Job: the upper left side of a mower's hood, with part of its roof, letting the engine's hot air out. Coordinates in mm from the machine's middle at ground level; x forward, y left, z up.

It joins the nose along (435, 372, 456), (303, 351, 544), (317, 278, 544); the lower side from (435, 372, 456) to (56, 383, 410); and the rear wall from (-262, 351, 544) to (-330, 371.5, 458). Behind x = 56 the frame's edge lies below it, climbing to z = 458 at x = -30 and then level. The lid's brim rests on the roof out to y = 275. The lug of the lid's gas spring is welded under the roof at x = -204 to -124, y = 252 to 256.

A trim panel covers it, held by M5 screws at (x, z) = (382, 469), (309, 468), (10, 529), (-262, 480) on the side and (x, y) = (±205, 290) on the roof. The trim's window spans x = -216 to 318. Below the roof, two M6 frame screws need a straight key through (188, 342) and (258, 342).

Leaves must stay out. 300 a year.

Side and roof are one sheet of 1.5 mm DC01 with one long bend at z = 544, which makes the hood's upper edge its stiffest line. The roof strip runs in to y = 252, so the lid's brim has metal under it and the gas spring's lug has metal to be welded to.

For the air I cut the mesh straight into the panel; a separate grille would need a frame and more fitting. The cells are hexagons, 17.5 mm across flats at 20 mm pitch. The 2.5 mm webs leave (17.5/20)² = 77% of the field open, and still hold back leaves. Only whole cells are cut, and their rims are broken by 0.3 mm. But the border is thin in two places. At x = 224 a cell's tip comes within 1.7 mm of the lower edge, where a weld would melt through to it. Leave 20 mm of the seam to the lower side unwelded there. At x = -15 a cell comes within 1.9 mm of the edge that climbs with the frame, where nothing is welded.

Six 6.4 mm holes take pressed-in M5 nuts, so nobody has to reach behind with a spanner. Two 11 mm holes in the roof let the key down to the frame's screws; the trim panel hides them.

The model, in build123d:

```python
"""Left mesh panel."""

import math
from functools import cache
from build123d import *

CLINCH_HOLE = {4: 5.4, 5: 6.4, 6: 8.7}
EDGE_BREAK = 0.3  # brushed onto both faces of the large blanks before they are folded, and drawn on those that a hand meets; edge=0 gives a piece as cut
APRON_REAR = (404, 340)
LEDGE_REAR = (188, 320)
LEDGE_SCREW_X = (208, 278)
LEDGE_SCREW_Y = 342
BOX_TOP = 458
TOWER = [(125, 370), (-30, BOX_TOP)]  # the side plate's rise behind the track
SKIN = 1.5
NOSE_TIP = Vector(542, 194, 408)
NOSE_CHEEK = Vector(435, 372, 456)
NOSE_BROW = Vector(384.5, 130, 518)
ROOF_Z, ROOF_REAR, ROOF_EDGE_Y, ROOF_INNER_Y, SIDE_LEAN, SLOPE_FOOT = 544, -262, 278, 252, 0.24, -330
CREASE_REAR = (56, 410)
WINDOW = [(318, 440), (204, 518), (-180, 516), (-216, 460)]  # x, z
HONEYCOMB_PITCH, HONEYCOMB_WEB = 20, 2.5
TRIM_SCREWS, TRIM_ROOF_SCREWS, TRIM_ROOF_Y = [(382, 469), (309, 468), (10, 529), (-262, 480)], (205, -205), 290


def seat(at, way, x_dir=None):
    """The place of a piece whose z axis points along way."""
    return Location(Plane(origin=at, x_dir=x_dir, z_dir=way))


def through(a, b, c):
    return Plane(origin=a, x_dir=Vector(b) - Vector(a), z_dir=(Vector(b) - Vector(a)).cross(Vector(c) - Vector(a)))


def on(plane, x=None, y=None, z=None):
    """The point of a plane that has the two given coordinates."""
    known, normal = Vector(x or 0, y or 0, z or 0), plane.z_dir
    free = Vector(x is None, y is None, z is None)
    return known + free * ((plane.origin - known).dot(normal) / free.dot(normal))


def meet(p, q, r):
    """The corner of three planes."""
    a, b, c = p.z_dir, q.z_dir, r.z_dir
    return (b.cross(c) * a.dot(p.origin) + c.cross(a) * b.dot(q.origin) + a.cross(b) * c.dot(r.origin)) / a.dot(b.cross(c))


def level(z):
    return Plane.XY.offset(z)


def flip(*corners):
    """The same corners on the right side."""
    return [Vector(p.X, -p.Y, p.Z) for p in map(Vector, corners)]


def across(y, a, b):
    """A facet from -y to y between two points (x, z); its first edge lies at a."""
    return [(a[0], -y, a[1]), (a[0], y, a[1]), (b[0], y, b[1]), (b[0], -y, b[1])]


def fold(thickness, side, *facets, radius=None, edge=0, seams=()):
    """Folded sheet from the sharp corners of its facets. The metal lies toward side of the first facet; each further one begins with its
    bend line, on an edge of an earlier one. Bends are rounded, and get a relief where the parent's edge runs on. The free edges are broken by edge,
    but for the root of each seam, where the sheets touch for their weld."""
    radius = radius or thickness
    facets = [[Vector(p) for p in facet] for facet in facets]
    windings = [sum((a.cross(b) for a, b in zip(f, f[1:] + f[:1])), Vector()).normalized() for f in facets]
    normals = [windings[0] * math.copysign(1, windings[0].dot(Vector(side)))]
    faces, bends = [Face(Wire.make_polygon(f)) for f in facets], []

    def trim(k, p, q, setback):
        f, along = facets[k], (q - p).normalized()
        i = edge_of(f, p, q)
        way = (f[(i + 1) % len(f)] - f[i]).normalized()
        inward = windings[k].cross(way)
        strip = lambda a, b, depth: Face(Wire.make_polygon([a - inward * 0.01, b - inward * 0.01, b + inward * depth, a + inward * depth]))
        cuts = [strip(p, q, setback)]
        for end, out in ((p, -along), (q, along)):
            corner, beyond = (f[(i + 1) % len(f)], f[(i + 2) % len(f)]) if out.dot(way) > 0 else (f[i], f[i - 1])
            if (corner - end).length < 0.01 and (beyond - corner).dot(inward) > 0.01:
                cuts.append(strip(end, end + out * 6 * setback, setback))
            else:
                cuts.append(strip(end, end + out * max(thickness, 2), setback + thickness))
        faces[k] = max(faces[k].cut(*cuts).faces(), key=lambda face: face.area)

    def edge_of(f, p, q):
        holds = lambda a, b, v: abs((v - a).length + (b - v).length - (b - a).length) < 1e-5
        return next((i for i, (a, b) in enumerate(zip(f, f[1:] + f[:1])) if holds(a, b, p) and holds(a, b, q)), None)

    def broken(f, normal):
        plate = Solid.extrude(Face(Wire.make_polygon(f)), normal * thickness)
        among = lambda a, b, lines: any((a, b) in ((p, q), (q, p)) for p, q, *_ in lines)
        free = [(a, b) for a, b in zip(f, f[1:] + f[:1]) if not among(a, b, facets[1:])]
        rims = [(a + b) / 2 + normal * lift for a, b in free for lift in (0, thickness) if lift or not among(a, b, seams)]
        return plate.chamfer(edge, None, [line for line in plate.edges() if any((line @ 0.5 - middle).length < 0.01 for middle in rims)]) if free else plate

    for k, (p, q, *_) in enumerate(facets[1:], 1):
        parent = next(j for j in range(k) if edge_of(facets[j], p, q) is not None)
        f, i = facets[parent], edge_of(facets[parent], p, q)
        before = (f[(i + 1) % len(f)] - f[i]).normalized().cross(windings[parent])
        after = windings[k].cross((q - p).normalized())
        angle, axis = before.get_angle(after), before.cross(after).normalized()
        normals.append(normals[parent].rotate(Axis((0, 0, 0), axis), angle))
        reach = radius + thickness * (after.dot(normals[parent]) > 0)
        setback = reach * math.tan(math.radians(angle / 2))
        trim(parent, p, q, setback)
        trim(k, p, q, setback)
        bends.append((parent, k, p - before * setback, p + after * setback, Axis(p - before * setback + axis.cross(before) * reach, axis), angle))
    solids = [Solid.extrude(face, normal * thickness) for face, normal in zip(faces, normals)]
    if edge:
        solids = [solid & broken(f, normal) for solid, f, normal in zip(solids, facets, normals)]
    for parent, k, start, finish, axis, angle in bends:
        way = axis.direction
        spans = [[(Vector(v) - p).dot(way) for v in faces[j].vertices() if (Vector(v) - p).cross(way).length < 1e-4] for j, p in ((parent, start), (k, finish))]
        ends = [start + way * max(min(s) for s in spans), start + way * min(max(s) for s in spans)]
        others = [(p, b[4].direction) for b in bends for j, p in ((b[0], b[2]), (b[1], b[3])) if j == parent and b[1] != k]
        a, b = [end + way * sign * thickness * any((end - p).cross(d).length < 1e-3 for p, d in others) for end, sign in zip(ends, (1, -1))]
        solids.append(Solid.revolve(Face(Wire.make_polygon([a, b, b + normals[parent] * thickness, a + normals[parent] * thickness])), angle, axis))
    return solids[0].fuse(*solids[1:]).clean()


def pierce(places, d, reach=6):
    """Round holes through the sheet of the piece being built."""
    with Locations(*places):
        Cylinder(d / 2, 2 * reach, mode=Mode.SUBTRACT)


def perforate(plane, outline, centres, edge):
    """A field of like holes through the sheet that lies on plane, their rims broken by edge."""
    with BuildPart(mode=Mode.PRIVATE) as punch:
        extrude(outline, SKIN)
        if edge:
            extrude(Pos(0, 0, edge) * outline, -2 * edge, taper=-45)
            mirror(about=level(SKIN / 2))
    add([plane.location * Pos(*centre) * punch.part for centre in centres], mode=Mode.SUBTRACT)


def inside(outline, point, margin):
    """Whether a point lies in a convex outline, listed anticlockwise, by margin at least."""
    corners = [Vector(p) for p in outline]
    return all((b - a).normalized().cross(Vector(point) - a).Z >= margin for a, b in zip(corners, corners[1:] + corners[:1]))


LEDGE = through(*across(1, APRON_REAR, LEDGE_REAR)[:3])
TEMPLE = through(NOSE_TIP, NOSE_CHEEK, NOSE_BROW)
FLANK = Plane(origin=NOSE_CHEEK, x_dir=(-1, 0, 0), z_dir=(0, 1, SIDE_LEAN))
SHOULDER, ROOF_CORNER = meet(TEMPLE, FLANK, level(ROOF_Z)), on(TEMPLE, y=ROOF_EDGE_Y, z=ROOF_Z)
CREASE_END = on(FLANK, x=CREASE_REAR[0], z=CREASE_REAR[1])
UP = Vector(0, 0, 1)


def both(places):
    """Seats (point, way) of the left side, as places on the right and then on the left."""
    return [seat(*flip(p, way)) for p, way in places] + [seat(p, way) for p, way in places]


def left_of(places):
    return places[len(places) // 2:]


LEDGE_SCREWS = both([(on(LEDGE.offset(SKIN), x=x, y=LEDGE_SCREW_Y), LEDGE.z_dir) for x in LEDGE_SCREW_X])
TRIM_SEATS = both([(on(FLANK.offset(2 * SKIN), x=x, z=z), FLANK.z_dir) for x, z in TRIM_SCREWS] + [((x, TRIM_ROOF_Y, ROOF_Z + 2 * SKIN), UP) for x in TRIM_ROOF_SCREWS])


@cache
def make_left_mesh_panel(edge=EDGE_BREAK):
    flank = lambda x, z: on(FLANK, x=x, z=z)
    flat = lambda x, z: tuple(FLANK.to_local_coords(flank(x, z)))[:2]
    rear, foot = flank(ROOF_REAR, ROOF_Z), BOX_TOP + 2
    side = [SHOULDER, rear, flank(SLOPE_FOOT + 1.5, foot), flank(TOWER[1][0] + 1, foot), CREASE_END, NOSE_CHEEK]
    roof = [SHOULDER, rear, (ROOF_REAR, ROOF_INNER_Y, ROOF_Z), (ROOF_CORNER.X - 14, ROOF_INNER_Y, ROOF_Z), (ROOF_CORNER.X - 14, ROOF_EDGE_Y - 8, ROOF_Z), ROOF_CORNER]
    fields = [[flat(*p) for p in field[::-1]] for field in ([(WINDOW[0][0] + 14, 442), WINDOW[1], (TOWER[1][0] - 8, 518), (TOWER[1][0] - 8, foot + 2), CREASE_REAR],
            [(60, 518), WINDOW[2], WINDOW[3], (60, foot)])]
    top = flat(*WINDOW[1])
    cells = [(top[0] + HONEYCOMB_PITCH * (i + j % 2 / 2), top[1] - 9 - HONEYCOMB_PITCH * 0.866 * j) for j in range(7) for i in range(-8, 23)]
    with BuildPart() as panel:
        add(fold(SKIN, FLANK.z_dir, side, roof, edge=edge))
        with BuildSketch(mode=Mode.PRIVATE) as cell:
            RegularPolygon((HONEYCOMB_PITCH - HONEYCOMB_WEB) / 2, 6, major_radius=False, rotation=30)
        perforate(FLANK, cell.sketch, [c for c in cells if any(inside(field, (c[0], c[1] - 4), 7.5) for field in fields)], edge)
        pierce(left_of(TRIM_SEATS), CLINCH_HOLE[5])
        # A straight key reaches the frame's screws through these, which the trim panel covers
        pierce([Pos(screw.position + LEDGE.z_dir * (ROOF_Z - screw.position.Z) / LEDGE.z_dir.Z) for screw in left_of(LEDGE_SCREWS)], 11)
    return panel.part


result = make_left_mesh_panel()
```
